- Joins the hip strip of a screw-together toy robot to its foot.
- Datum: the upright axis shared by hip bolt and ankle pin. The strip's underside lies 66 mm above the pin's bearing face.
- The hip bolt comes from above: 9 mm thread, two flats 6.8 mm apart. It must not turn in the leg.
- Its nut, 15 mm across flats and 6.5 high, is tightened from behind in bites of 60 degrees. The spanner's jaw corners lie 5.5 mm beyond the nut's axis and 11 mm to each side.
- The ankle pin's 12 mm threaded stud comes from below into a like nut, which must drop in and stay still without a tool.
- Load: 5 N downward from a child's hand, and falls of 0.8 m.
- The other leg's axis is 64 mm away.
- Later kits bolt to it on a 16 mm grid.
- 100,000 a year.

Two bolted ends on one axis, with room for a spanner between them, suggest a U bracket open to the back. I mould it in PP, which takes falls. A core fills the U, and two slides form the tabs' outer faces and holes.

Walls are 2.5 mm. The front wall's inner face stands 10.5 mm from the axis, which lets the jaw corners swing a little over 30 degrees each way. The hip hole is keyed, 7.1 mm across its flats, so the bolt turns with the leg.

Two ribs stiffen the wall. They stand 15.2 mm apart at the root, so at the ankle, where they rise higher, they also trap the nut. Towards the hip they run out to clear the spanner. There the plain wall, 21 mm wide, carries 5 × 11.75 / 21.9 = 2.7 MPa.

Three holes in the front follow the 16 mm grid.

CAD program (build123d, mm):

```python
"""Leg. A U bracket: its front on z = 0, the ankle's tab on x = 0, and on x = LEG_H the hip's, whose hole is keyed."""

from math import radians, tan
from build123d import *

PITCH = 16
SPAN = 2 * PITCH  # from hole to hole along a strip
HOLE = 9.5
WIDTH = 21
T = 2.5  # every strip, plate and bracket; the strips are meant to bend
CORE_DRAFT = 0.6
FLATS = 6.8
KEY_PLAY = 0.3  # across the flats of a keyed hole, which keeps a pivot's bolt from turning in its nut
NUT_AF = 15
NUT_H = 6.5
BEND_R, RIM_R = 1.25, 0.6  # inside a bend, and along the edges
LEG_H, LEG_REACH = 66, 13  # over the tabs; from the tabs' holes to the front face
CHEEK_T, CHEEK_H, CHEEK_GRIP, CHEEK_PLAY, CHEEK_R = 1.5, 9.5, 6, 0.2, 0.4  # ribs that stiffen an angle; at the ankle they hold the nut
CHEEK_RUN = 12  # over which a leg's ribs run out, to leave the spanner room at the hip
LEAN = tan(radians(CORE_DRAFT))


def flatted(d, across):
    """A circle with two flats toward -x and +x, drafted both ways from y = 0: the section of a shank, and of a keyed hole."""
    x = across / 2
    with BuildSketch() as section:
        Circle(d / 2)
        Polygon((x, 0), (x - d * LEAN, d), (d * LEAN - x, d), (-x, 0), (d * LEAN - x, -d), (x - d * LEAN, -d), align=None, mode=Mode.INTERSECT)
    return section.sketch


def keyed_hole():
    return flatted(HOLE, FLATS + KEY_PLAY)


def angle(reach, rise, keyed=False):
    """A right angle. Its back lies on z = 0 and runs to x = reach; its round tab stands on x = 0, with a hole at z = rise."""
    nut_edge, top = rise - NUT_AF / 2, rise + WIDTH / 2
    tab_r = WIDTH / 2 - rise * LEAN
    with BuildPart() as part:
        with BuildSketch(Plane.XZ) as side:
            Polygon((0, 0), (reach, 0), (reach, T), (T + (nut_edge - T) * LEAN, T), (T + (nut_edge - top) * LEAN, top), (0, top), align=None)
            fillet(side.vertices().sort_by_distance((T, T, 0))[0], BEND_R)
            fillet(side.vertices().sort_by_distance((0, 0, 0))[0], BEND_R + T / 2)
        extrude(amount=WIDTH / 2, both=True)
        with BuildSketch(Plane.YZ):
            Polygon((-WIDTH / 2, 0), (WIDTH / 2, 0), (tab_r, rise), (-tab_r, rise), align=None)
            with Locations((0, rise)):
                Circle(tab_r)
                if keyed:
                    add(keyed_hole(), mode=Mode.SUBTRACT)
                else:
                    Circle(HOLE / 2, mode=Mode.SUBTRACT)
        extrude(amount=reach, mode=Mode.INTERSECT)
    return part.part


def rim_edges(part, tips):
    """The edges between a bracket's rim and its broad sides; the tips lie on its round ends."""
    sides = part.faces().filter_by(lambda face: abs(face.center().Y) > HOLE)
    edges = [edge for face in [*sides, *(part.faces().sort_by_distance(tip)[0] for tip in tips)] for edge in face.edges()]
    return [edge for edge in edges if edges.count(edge) == 1]


def cheeks(side):
    """Two drafted ribs inside an angle, a nut's width apart; side is their outline in x and z."""
    with BuildPart() as part:
        with BuildSketch(Plane.XY.offset(T / 2)):
            with GridLocations(0, NUT_AF + CHEEK_PLAY + CHEEK_T, 1, 2):
                Rectangle(2 * LEG_H, CHEEK_T)
        extrude(amount=SPAN, taper=CORE_DRAFT)
        with BuildSketch(Plane.XZ) as outline:
            Polygon(*side, align=None)
            fillet(outline.vertices().filter_by(lambda v: v.Y > T and T < v.X < LEG_H - T), BEND_R)
        extrude(amount=WIDTH / 2, both=True, mode=Mode.INTERSECT)
        flanks = part.faces().filter_by(lambda face: abs(face.normal_at().Y) > 0.9)
        fillet([edge for face in flanks for edge in face.edges() if edge.center().Z > T and T < edge.center().X < LEG_H - T], CHEEK_R)
    return part.part


top, clear = LEG_REACH + 1, LEG_H - T - NUT_H
ribs = cheeks([(clear + T / 2, T / 2), (clear - CHEEK_RUN, CHEEK_H), (T + CHEEK_GRIP + top - CHEEK_H, CHEEK_H), (T + CHEEK_GRIP, top), (T / 2, top), (T / 2, T / 2)])
ankle, hip = angle(LEG_H / 2, LEG_REACH), angle(LEG_H / 2, LEG_REACH, keyed=True)
with BuildPart() as part:
    add([ankle, hip.mirror(Plane.YZ.offset(LEG_H / 2))])
    with Locations((LEG_H / 2, 0, T / 2)), GridLocations(PITCH, 0, 3, 1):
        Cone(HOLE / 2, HOLE / 2 + T * LEAN, T, mode=Mode.SUBTRACT)
    fillet(rim_edges(part, [(x, 0, LEG_REACH + WIDTH / 2) for x in (T / 2, LEG_H - T / 2)]), RIM_R)
    add(ribs)

result = part.part
```
